Under each corner of a toy car's plastic deck, one piece carries the end of an axle. Datum: the deck's underside, midway between two screws.

1. Two ST2.2 screws from below, 5 mm apart, heads 3.7 mm across and 1.5 mm high. They also place the piece.
2. The axle is a 2 mm steel wire, square to the line of the screws, 3.5 mm below the deck. A second axle height, 6.7 mm below, is wanted for experiments.
3. The axle's place decides a gear mesh: hold the axle's hole within a circle of 0.14 mm, measured from the piece's seat on the deck and its screw holes.
4. A collar on the axle turns with its face 3.4 mm outward of the screws. Leave it about 0.3 mm.
5. The next screw in the row, 7.5 mm from the datum toward the deck's middle, must stay usable. The deck ends 5 mm from the datum the other way, and 2.5 mm outward of the screws.
6. A hand on the motor puts 32 N on one piece.
7. It may reach 14 mm below the deck. It must fit all four corners.
8. 800,000 a year, kept in damp cupboards.

At 800,000 a year a progressive die suits, in DC01 strip that is tumbled and zinc plated afterwards. The piece is an L: a foot under the deck and an upright with the axle holes punched in it.

The sheet is 0.61 mm. The axle passes under the screw heads with its top 2.5 mm below the deck, and foot plus head take 2.11 mm, so 0.39 mm stays free, or 0.29 mm with the axle at the top of its hole. Pressure in the hole is only 32 / (2 x 0.61) = 26 MPa.

The upright's outer face lies 3.11 mm from the screws, which leaves the collar its 0.3 mm. The axle holes are 2.2 mm for a free run, and the 2.3 mm screw holes fit closely, because they place the axle. A width of 9 mm stops 1.15 mm short of the neighbouring screw's head. The upright tapers to a round tip 9 mm below the deck. Left and right are symmetrical, so one shape serves every corner.

The model, in CadQuery:

```python
"""Axle bracket, drawn upside down: +z points down from the deck. The foot's seat is z = 0, with the screw holes on the x axis; the upright stands at +y, which is outward."""

from math import acos, atan2, cos, sin, sqrt
import cadquery as cq

GRID = 5
EDGE_ROW_Y = 16.5  # from the deck's middle line to the screws
PLATE_W = 38  # the deck's width
BRACKET_T, BRACKET_BEND_R = 0.61, 0.35  # 24 gauge strip
BRACKET_W = 9
BRACKET_TOE = 2.3  # from the screw holes to the foot's free edge
BRACKET_HEEL = PLATE_W / 2 - EDGE_ROW_Y  # from the screw holes to the upright
BRACKET_CORNER_R = 0.8
BRACKET_SHOULDER = 1.2  # where the upright starts to taper
BRACKET_TIP_R = 2.3
BEARING_D = 2.2  # running hole for the axle
BEARING_DROP, SPARE_DROP = 3.5, 6.7  # the two axle holes, below the plate
SCREW_HOLE_D = 2.3  # close on the screws, which place the bracket, and so the mesh


def bracket_taper():
    """Where the upright's slanted edge meets its round tip: half width, and distance from the plate."""
    across, up = BRACKET_W / 2, BRACKET_SHOULDER - SPARE_DROP
    angle = atan2(up, across) + acos(BRACKET_TIP_R / sqrt(across**2 + up**2))
    return BRACKET_TIP_R * cos(angle), SPARE_DROP + BRACKET_TIP_R * sin(angle)


back, height = BRACKET_HEEL + BRACKET_T, SPARE_DROP + BRACKET_TIP_R
tip_x, tip_z = bracket_taper()
outer_r = BRACKET_BEND_R + BRACKET_T

section = (
    cq.Workplane("YZ")
    .moveTo(-BRACKET_TOE, 0)
    .lineTo(back - outer_r, 0)
    .tangentArcPoint((back, outer_r), relative=False)
    .lineTo(back, height)
    .lineTo(BRACKET_HEEL, height)
    .lineTo(BRACKET_HEEL, BRACKET_T + BRACKET_BEND_R)
    .tangentArcPoint((BRACKET_HEEL - BRACKET_BEND_R, BRACKET_T), relative=False)
    .lineTo(-BRACKET_TOE, BRACKET_T)
    .close()
    .extrude(BRACKET_W / 2, both=True)
)

outline = (
    cq.Workplane("XZ")
    .moveTo(-tip_x, tip_z)
    .lineTo(-BRACKET_W / 2, BRACKET_SHOULDER)
    .lineTo(-BRACKET_W / 2, 0)
    .lineTo(BRACKET_W / 2, 0)
    .lineTo(BRACKET_W / 2, BRACKET_SHOULDER)
    .lineTo(tip_x, tip_z)
    .threePointArc((0, height), (-tip_x, tip_z))
    .close()
    .pushPoints([(0, BEARING_DROP), (0, SPARE_DROP)])
    .circle(BEARING_D / 2)
    .extrude(BRACKET_W, both=True)
)

screw_holes = cq.Workplane("XY").rarray(GRID, 1, 2, 1).circle(SCREW_HOLE_D / 2).extrude(BRACKET_T)

bracket = (
    section.intersect(outline)
    .edges("|Z")
    .edges("<Y")
    .fillet(BRACKET_CORNER_R)
    .cut(screw_holes)
)

result = bracket
```
